- Sits between a wheel's suspension spring and the screw that sets its preload, in a small indoor robot.
- Spring, below: coil of 2.8 mm wire, 29 mm outside and 23.4 mm inside, with closed ends. It must stay centred.
- Screw, above: the plain end of an M10 hexagon screw, on the spring's axis. It turns against the cap when the preload is set, and pushes it up to 15 mm down.
- Guide block: a flat face 32 mm wide, against which the cap rests while the screw is backed off.
- Height taken between block and spring is lost to the spring, so keep it small.
- Worst force: 256 N, with the wheel fully up and the preload at its end.
- 400 a year.

Everything here is round and on one axis, so it is a lathe part: turned from 6061 bar, parted off, then faced and sunk from the back.

A spigot of 23 mm enters the coil with 0.2 mm of play all round and reaches 8 mm down, past the closed end coils, so the spring can't walk sideways. The flange is 28 mm across and only 3 mm thick, to leave the height to the spring. That is enough: 256 N in shear round the spigot is 256 / (π × 23 × 3), about 1.2 MPa.

The screw's end drops into a seat 10.5 mm wide and 2 mm deep, which keeps it central while it turns. Nine millimetres of metal remain under it, because the spigot stands below. The pressure there is about 4 MPa, so aluminium needs no steel insert.

The model, in CadQuery:

```python
"""Spring cap."""

import cadquery as cq

CAP_D = 28
CAP_T = 3
CAP_SPIGOT = (23, 8)
CAP_SEAT = (10.5, 2)

# Its top is z = 0; the preload screw bears in its seat
r, (spigot, length), (seat, depth) = CAP_D / 2, CAP_SPIGOT, CAP_SEAT
cap = (
    cq.Workplane("XY")
    .circle(r)
    .extrude(-CAP_T)
    .union(
        cq.Workplane("XY", origin=(0, 0, -CAP_T - length))
        .circle(spigot / 2)
        .extrude(length)
        .faces("<Z")
        .chamfer(1)
    )
    .cut(cq.Workplane("XY").circle(seat / 2).extrude(-depth))
)

result = cap
```
